The user of a rotary feedthrough must read its angle to 0.2° by eye, without power, from a degree scale that turns with the rotor at up to 2 rpm and is read against a fixed vernier with ten divisions in 9°. Taking the rotor's axis and the bronze wheel's flat top as datums, the seat runs from 159 to 192 mm diameter and is solid for 15 mm below; a 152 mm flange rises through the middle, the vernier's edge stands at 102 mm radius with its top 2 mm above the seat, and a 32 mm worm runs alongside with its axis 114.9 mm out and 10 mm below the seat. The scale carries no load but stays on during 150 °C bakes, and 60 are made a year.

Reading to 0.2° depends on fine lines close to the vernier. The ring is 203 mm across, which leaves 0.5 mm to the vernier's edge, and √(13.4² + 10²) - 16 = 0.7 mm to the worm. It is 2 mm thick, so both faces are level and the reading doesn't shift with the eye.

There is a tick at each degree, 4 mm long, and every fifth is 9 mm. One vernier step of 0.1° is 101.5 x π/1800 = 0.18 mm at the edge, so the ticks are 0.16 mm wide. Dots mark each 5°, and four countersunk M2.5 screws take the place of four of them. Without numerals the quadrants would look alike, and the ring would give the part of a degree, but not which of the 360. It therefore has numerals from 0 to 350 at every 10°, 4 mm high and engraved between 82 and 86 mm radius, where they clear the bore at 79.5 mm and the countersinks at 90.5 - 2.8 = 87.7 mm. They are upright to a user outside the ring and rise to the right, so the reading grows as the rotor turns clockwise, seen from above.

The 159 mm bore follows the seat and leaves 3.5 mm round the flange. With no load to carry, 5052-H32 sheet will do: laser cut, engraved 0.3 mm deep and anodised.

The model, in CadQuery:

```python
"""Scale."""

import cadquery as cq

CLEAR = {2: 2.4, 2.5: 2.9, 3: 3.4, 4: 4.5}
SINK = 2.24  # ISO 10642 head over thread diameter
WHEEL_RECESS = 159
PLATE_T = 2
SCALE_D = 203
TICK_W = 0.16
TICK_DEEP = 0.3
TICK_L = 4
TICK_LONG = 9
DOT_R, DOT_D, DOT_STEP, ZERO = 90.5, 2, 5, 11.25
NUMERAL_R, NUMERAL_STEP = 84, 10
DIGIT_H, DIGIT_W, DIGIT_PITCH, STROKE = 4, 2, 2.8, 0.4

# The workplane is the top face of the plate
dial = (
    cq.Workplane("XY", origin=(0, 0, PLATE_T))
    .circle(SCALE_D / 2)
    .circle(WHEEL_RECESS / 2)
    .extrude(-PLATE_T)
)

# The four dots at the screws vanish in the countersinks
dot = cq.Solid.makeCone(DOT_D / 2, 0, DOT_D / 2, cq.Vector(0, 0, 0), cq.Vector(0, 0, -1))
dots = (
    cq.Workplane("XY", origin=(0, 0, PLATE_T))
    .polarArray(DOT_R, ZERO, 360, 360 // DOT_STEP)
    .eachpoint(lambda loc: dot.moved(loc), True)
)
dial = (
    dial.cut(dots)
    .polarArray(DOT_R, ZERO, 360, 4)
    .cskHole(CLEAR[2.5], SINK * 2.5, 90)
)

# Numerals of straight strokes, upright to a user outside the ring
digits = [
    (digit, place * cq.Location(cq.Vector(0, (k - (len(str(angle)) - 1) / 2) * DIGIT_PITCH, 0)))
    for angle, place in zip(
        range(0, 360, NUMERAL_STEP),
        dial.polarArray(NUMERAL_R, ZERO, 360, 360 // NUMERAL_STEP).vals(),
    )
    for k, digit in enumerate(str(angle))
]

# Each stroke's middle, outward and to the right, its size, and the digits that have it
END, SIDE = (DIGIT_H - STROKE) / 2, (DIGIT_W - STROKE) / 2
FLAT, TALL = (STROKE, DIGIT_W), ((DIGIT_H + STROKE) / 2, STROKE)
for out, right, size, users in (
    (-END, 0, FLAT, "02356789"),
    (0, 0, FLAT, "2345689"),
    (END, 0, FLAT, "0235689"),
    (-END / 2, -SIDE, TALL, "045689"),
    (-END / 2, SIDE, TALL, "01234789"),
    (END / 2, -SIDE, TALL, "0268"),
    (END / 2, SIDE, TALL, "013456789"),
):
    stroke = cq.Location(cq.Vector(out, right, 0))
    dial = (
        dial.pushPoints([place * stroke for digit, place in digits if digit in users])
        .rect(*size)
        .cutBlind(-TICK_DEEP)
    )

for length, count in ((TICK_LONG, 360 // DOT_STEP), (TICK_L, 360)):
    dial = (
        dial.polarArray(SCALE_D / 2, ZERO, 360, count)
        .rect(2 * length, TICK_W)
        .cutBlind(-TICK_DEEP)
    )

result = dial
```
